A drone stands by its four legs in a cradle on a tripod. Each leg is held by an arm of two identical pieces, one on the other, which together fill 12 mm of height. That makes eight pieces per cradle, 192 a year, and one shape must serve all four corners.

Take the cradle's centre as datum and the corner at +x, -y. The arm is bolted to the centre frame with M4 at (98, -98) and (98, -82); the frame supports it as far as x 124. The leg is a strip about 10 wide that slopes down and outward, 23° from the x axis towards -y. It must rest on the arm at (187, -175). Its rubber foot, 11 wide, ends at (214, -186) under the arm and has to lift straight up through it. Set down on two legs, the drone puts 38 N on one arm. Use is outdoors in dry weather.

Both faces of a flat plate are alike, so turning it over gives the left and right corners from one shape. Plywood 6 mm thick, laser-cut, is stiff for its weight and won't scratch the leg.

The slot lies along the leg's direction and is 18 mm wide, 3.5 mm clear at each side of the foot. Its inner end is where the leg rests. Its outer end runs 2 mm past the foot, so the drone lifts out without its legs being sprung inward.

The arm is about 45 mm wide near the frame and widens outward to make room for the slot. From the frame's support to the leg is 99 mm, so 38 N gives 3.8 N m. Shared by two loose plies, that is about 7 MPa, which plywood bears easily. The outer corners are rounded by 14 to 20 mm.

The part in CadQuery (millimetres):

```python
"""Cradle arm. Origin at the cradle's centre, halfway through the plate's thickness. The leg passes aslant through the slot of two such plies, and rests on its inner end; the foot clears its outer end."""

import math
import cadquery as cq

CLEAR = {2: 2.2, 3: 3.4, 4: 4.5, 5: 5.3}  # clearance holes
LEG_T = 4
LEG_FLAT = 50
LEG_R = 178
LEG_ARC = 57
LEG_TIP = 10
LEG_X = 22
LEG_Y = (16, 226)
LEG_Z = 93
LEG_SPLAY = 23
LEG_BEND_END = (
    cq.Location((LEG_FLAT, 0, -LEG_R))
    * cq.Location((0, 0, 0), (0, 1, 0), LEG_ARC)
    * cq.Location((0, 0, LEG_R))
)
leg_end_x, _, leg_end_z = (LEG_BEND_END * cq.Location((LEG_TIP, 0, 0))).toTuple()[0]
FOOT_R = LEG_Z + leg_end_z
CRADLE_Y, CRADLE_TOP, CRADLE_PLY = sum(LEG_Y) / 2, 34, 6
CRADLE_ARM = [(86, -118, 3), (199, -222, 18), (226, -206, 14), (226, -164, 20), (104, -74, 10), (86, -74, 3)]  # x, y, corner radius
CRADLE_SCREWS = [(98, -98), (98, -82)]
CRADLE_SLOT, CRADLE_PLAY = 18, 2

arc_z = LEG_Z - LEG_R
inner = math.sqrt((LEG_R - LEG_T / 2) ** 2 - (CRADLE_TOP - arc_z) ** 2)
outer = leg_end_x - LEG_FLAT + FOOT_R + CRADLE_PLAY

arm = (
    cq.Workplane("XY")
    .polyline([corner[:2] for corner in CRADLE_ARM])
    .close()
    .extrude(CRADLE_PLY / 2, both=True)
)
for x, y, radius in CRADLE_ARM:
    arm = arm.edges(cq.selectors.NearestToPointSelector((x, y, 0))).fillet(radius)

slot = (
    cq.Workplane("XY")
    .box(outer - inner, CRADLE_SLOT, CRADLE_PLY, centered=(False, True, True))
    .translate((LEG_FLAT + inner, 0, 0))
    .rotate((0, 0, 0), (0, 0, 1), -LEG_SPLAY)
    .translate((LEG_X, LEG_Y[0] - CRADLE_Y, 0))
)
arm = (
    arm.cut(slot)
    .faces(">Z")
    .workplane(origin=(0, 0, 0))
    .pushPoints(CRADLE_SCREWS)
    .hole(CLEAR[4])
)

result = arm
```
